- Ring-shaped piston that presses a brake flange downward by air; air also lifts it again.
- Datum: the cylinder's roof, measured downward.
- Bore Ø50. A Ø33.8 sleeve in the middle carries an O-ring at 4.3, made for a Ø34 mating bore.
- The cover closes the cylinder from 5.4 to 10.5. Its bore is Ø42, with an O-ring at 7.1. A slot in its underside, 6 wide and from 8.9 to 10.5, lets the flag's arm out.
- The flange's face waits at 11.1 and must be pushed 0.4 further. Keep 0.5 of travel spare for wear.
- Lock air enters at the roof's outer edge.
- A plastic position flag clips in near the lower end: a split ring, Ø35 and 1.4 thick, at 8.3 to 9.7, with an arm 5 wide at 9.2 to 10.3.
- At least 250 N of clamping force at 0.4 MPa, after 70 N of seal drag and 37 N of spring. Highest supply 0.7 MPa, proof 1 MPa.
- 1,000 a year, six strokes a minute.

The ring between Ø50 and Ø34 has 1,056 mm². At 0.4 MPa that gives 422 N, less 107 N of losses: 315 N, enough. Aluminium, turned with hub, rim, bore and both grooves in one chucking, keeps the three sealing faces concentric. Anodising gives the seals a wear-resistant face.

- Height 10.5 puts the lower face 0.6 above the waiting flange. The stroke is 1.0, and the rim still clears the cover by 0.5.
- The rim is 3.4 high: a 2 mm groove for 1.5 cord, squeezed 20%, between lands of 0.7.
- A raised ring, Ø39 and 0.5 high, stops against the roof and leaves room for air over the rim.
- Lead-ins of 1.4 by 0.5 on hub and bore slide under the fixed O-rings without cutting them. The hub's starts 0.9 above the lower face, because of the flag's slot.
- The flag's ring snaps into a groove in the bore. Its arm leaves through a slot 1.4 deep, so at work the hub seal's groove stays at least 1.0 clear of it. In assembly, though, the seal slides over the slot. A lead-in that started at the lower face would be cut away there, and a square edge would overlap the seal by 0.25 and could nick it. Raised by 0.9, the lead-in ends at 2.3, still 0.1 short of the seal's groove. At the slot's roof the hub then measures Ø41.26, which is 0.07 a side inside the seal's Ø41.4, so the seal first meets the whole cone above the slot. The cord's tolerance of 0.08 and the hub's play of 0.05 a side can use up that 0.07, so the slot's edges on the hub are rounded to 0.2 and polished before anodising.

The part in CadQuery (millimetres):

```python
"""Lock piston. z = 0 is its lower face, 10.5 below the cylinder's roof when unlocked; z runs upward."""

import cadquery as cq

PLAY = 0.1
EDGE = 0.3
SEAM = 0.2
LEAD, LEAD_RISE = 1.4, 0.5  # 20 degree lead-in for O-rings after ISO 3601-2, along the axis and across it
HUB_LEAD_Z = 0.9  # the hub's lead-in starts here, so that it reaches past the flag's slot
BORE_D = 50
HUB_D = 42
SLEEVE_D = 34
GROOVE_W = 2
GLAND = 1.2
LAND = 0.7
PISTON_H, PISTON_STOP_D, PISTON_STOP_H, PISTON_SLOT_W, PISTON_SLOT_H = 10.5, 39, 0.5, 5.4, 1.4
CLIP_GROOVE_Z, CLIP_GROOVE_W, CLIP_GROOVE_D = 0.7, 1.6, 35.1
RIM_Z1 = PISTON_H - PISTON_STOP_H
RIM_Z0 = RIM_Z1 - GROOVE_W - 2 * LAND
RIM_SEAL_Z = (RIM_Z0 + RIM_Z1) / 2


def groove(r, root, z, width=GROOVE_W):
    """Four corners of a groove about the height z, in a profile that runs upward."""
    return [(r, z - width / 2), (root, z - width / 2), (root, z + width / 2), (r, z + width / 2)]


HUB_R, RIM_R = (HUB_D - PLAY) / 2, (BORE_D - PLAY) / 2
PISTON_OUTSIDE = [(HUB_R - LEAD_RISE, 0), (HUB_R - LEAD_RISE, HUB_LEAD_Z), (HUB_R, HUB_LEAD_Z + LEAD), (HUB_R, RIM_Z0), (RIM_R - SEAM, RIM_Z0), (RIM_R, RIM_Z0 + SEAM),
                  *groove(RIM_R, BORE_D / 2 - GLAND, RIM_SEAL_Z), (RIM_R, RIM_Z1 - SEAM), (RIM_R - SEAM, RIM_Z1),
                  (PISTON_STOP_D / 2, RIM_Z1), (PISTON_STOP_D / 2, PISTON_H)]
PISTON_INSIDE = [(SLEEVE_D / 2 + EDGE, 0), (SLEEVE_D / 2, EDGE), *groove(SLEEVE_D / 2, CLIP_GROOVE_D / 2, CLIP_GROOVE_Z + CLIP_GROOVE_W / 2, CLIP_GROOVE_W),
                 (SLEEVE_D / 2, PISTON_H - LEAD), (SLEEVE_D / 2 + LEAD_RISE, PISTON_H)]

piston = (
    cq.Workplane("XZ")
    .polyline([*PISTON_OUTSIDE, *reversed(PISTON_INSIDE)])
    .close()
    .revolve(360, (0, 0, 0), (0, 1, 0))
)

# The slot for the flag's arm ends below the place where the hub seal first meets the lead-in.
# Its edges are left square here; those on the hub are rounded to 0.2 and polished by hand before anodising
slot = (
    cq.Workplane("XY")
    .box(PISTON_SLOT_W, BORE_D, PISTON_SLOT_H, centered=(True, False, False))
    .translate((0, -BORE_D, 0))
)

result = piston.cut(slot)
```
